- Closes the back of a floor scrubber under its tank. 1,000 a year, and money for tools is short.
- Datum: floor under the machine's middle; x left, y back, z up.
- Side covers end at y 215; their oval is 332 half wide and 418 half long. The tank's underside is at z 356.
- The raised squeegee swings beneath, up to z 175.
- A 46 mm suction hose passes out near x 25, z 245, and swings with the squeegee.
- Fitters reach in for a fuse box at x −25 and a drain valve at x 72, both near y 348 and above z 280.
- It carries a main switch, a charging socket and a selector, each with a 22 mm threaded body and a 30 mm bezel.
- M5 threads in brackets behind the skin at z 322, x ±125 and ±255.

Nothing here needs a boss or a rib, only a curved skin with holes. That makes it a job for vacuum forming: one single-sided tool and a 6 mm ABS sheet, drawn 200 mm toward the back, then routed and drilled. The skin is 0.13 m². The tool's ends above and below it lean out 30° from the draw and add 0.21 m². All this comes from 0.20 m² of sheet, so the draw stretches the sheet to about 1.7 times its area, which leaves a skin of about 3.5 mm on average. Upright ends would stretch it 3 times and leave only 2 mm. An injection mould of this size would buy nothing more. The shoulder under the tank is well rounded, because a formed sheet thins at tight corners.

The lower edge stops at 180 mm, so the raised squeegee passes under it.

One opening serves both hose and hand. It is 180 mm wide, runs from the lower edge up to 310 mm and has 30 mm corners. The hose can swing in it, and the skirt comes off without undoing the hose.

The three controls sit beside the opening at 250 mm high, in 22.25 mm holes drilled square to the skin, so their bezels lie flat. Four screws near the top hold it.

The model, in FreeCAD:

```python
"""Rear skirt."""

import math
import FreeCAD as App
import Part
from FreeCAD import Vector

SIDES = (-1, 1)  # right, left
CLEAR = {3: 3.4, 4: 4.5, 5: 5.5, 6: 6.6, 8: 9}  # clearance holes, ISO 273


def rod(at, way, d, length):
    """A cylinder from a point along way."""
    return Part.makeCylinder(d / 2, length, at, way)


def both(points):
    """The points on the left and their mirror images on the right."""
    return [(side * p[0], *p[1:]) for p in points for side in SIDES]


FULLNESS = 2.15  # 2 would be an ellipse


def reach(angle, a, b, n=FULLNESS):
    """Radius of a full oval, at an angle from the nose."""
    return (abs(math.sin(angle) / a) ** n + abs(math.cos(angle) / b) ** n) ** (-1 / n)


def flank(y, a, b, n=FULLNESS):
    """Half width of a full oval at y."""
    return a * (1 - abs(y / b) ** n) ** (1 / n)


def normal(x, y, a, b):
    """The level outward direction at a point of a full oval."""
    u, v = (math.copysign(abs(v / s) ** (FULLNESS - 1) / s, v) for v, s in ((x, a), (y, b)))
    return Vector(u, v, 0).normalize()


def oval(z, a, b):
    angles = [math.pi + math.tau * k / 32 for k in range(32)]
    points = [Vector(reach(t, a, b) * math.sin(t), -reach(t, a, b) * math.cos(t), z) for t in angles]
    curve = Part.BSplineCurve()
    curve.interpolate(Points=points, PeriodicFlag=True, Parameters=[float(k) for k in range(33)])
    return Part.Wire([curve.toShape()])


def inset(before, corner, after, wall):
    """A corner of a profile line, moved to the left of the way by wall."""
    a = (corner - before).normalize()
    b = (after - corner).normalize()
    return corner + Vector(-a.y - b.y, a.x + b.x, 0) * (wall / (1 + a.dot(b)))


def barrel(rows, a, b, wall=0, ruled=True):
    """A loft of ovals through rows of (z, more width, more length), less a wall."""
    line = [Vector(r[2], r[0], 0) for r in rows]
    line = [line[0] * 2 - line[1], *line, line[-1] * 2 - line[-2]]
    moved = [inset(*line[k : k + 3], wall) for k in range(len(rows))]
    ovals = [oval(p.y, a + r[1] + p.x - r[2], b + p.x) for r, p in zip(rows, moved)]
    return Part.makeLoft(ovals, True, ruled, False, 8)


def between(table, at, column=1):
    """Reads a table of rows on a straight line between its two nearest rows."""
    low, high = next((pair for pair in zip(table, table[1:]) if at <= pair[1][0]), table[-2:])
    return low[column] + (high[column] - low[column]) * (at - low[0]) / (high[0] - low[0])


HALF_W, HALF_L = 332, 418  # the basic oval; SKIRT adds to it by height
SHELL_WALL = 3.5
SKIRT = [(40, 3, 12), (124, 2, 10), (200, 0, 4), (300, -6, -5), (420, -8, -8), (580, -9, -9)]
REAR_SEAM_Y = 216
SKIRT_TOP = 354
SKIRT_BEVEL = 12
REAR_SKIRT_Z = 180
SKIRT_SCREW_Z, SKIRT_LEAN = 322, 0.05
SKIRT_CROWN = [(SKIRT_TOP - SKIRT_BEVEL - 40, 33, 33), (SKIRT_TOP + 14, -33, -33)]


def skirt_place(x, z, out, lean):
    """A point on the rear of the skirt, and the outward direction there."""
    a, b = HALF_W + between(SKIRT, z, 1) + out, HALF_L + between(SKIRT, z, 2) + out
    y = flank(x, b, a)
    return Vector(x, y, z), (normal(x, y, a, b) + Vector(0, 0, lean)).normalize()


def skirt_screw(out, x):
    """The place of a screw's head near the top of the skirt, square to it."""
    return skirt_place(x, SKIRT_SCREW_Z, out, SKIRT_LEAN)


REAR_SCREWS = [skirt_screw(-0.8, side * x) for x in (125, 255) for side in SIDES]
REAR_CROWN = [(250, 10, 10), (329, -4, -4), (339, -7.4, -7.4), (347, -12.4, -12.4), SKIRT_CROWN[1]]  # a formed sheet takes a rounder shoulder
REAR_PORTS = [*both([(170, 250)]), (215, 250)]  # x and z of main switch, charging socket and brake release


def rear_port(k):
    x, z = REAR_PORTS[k]
    return skirt_place(x, z, 0, 0.085)


def hose_port():
    """For the suction hose, and for a hand to the fuse box and the drain valve."""
    port = Part.makeBox(180, 100, 180, Vector(-85, 350, 130))
    corners = [e for e in port.Edges if e.BoundBox.YLength > 99]
    return port.makeFillet(30, corners)


def rear_body(wall=0):
    body = barrel(SKIRT, HALF_W, HALF_L, wall, ruled=False)
    return body.common(barrel([(0, 33, 33), *REAR_CROWN], HALF_W, HALF_L, wall))


def rear_holes():
    ports = [rear_port(k) for k in range(len(REAR_PORTS))]
    return [(at + way * 2, -way, d, 9) for places, d in ((REAR_SCREWS, CLEAR[5]), (ports, 22.25)) for at, way in places]


def make_rear_skirt():
    skirt = rear_body().cut(rear_body(SHELL_WALL))
    skirt = skirt.common(Part.makeBox(800, 500 - REAR_SEAM_Y, SKIRT_TOP - REAR_SKIRT_Z, Vector(-400, REAR_SEAM_Y, REAR_SKIRT_Z)))
    skirt = skirt.cut(hose_port())
    return skirt.cut([rod(*hole) for hole in rear_holes()])


result = make_rear_skirt()
Part.show(result)
```
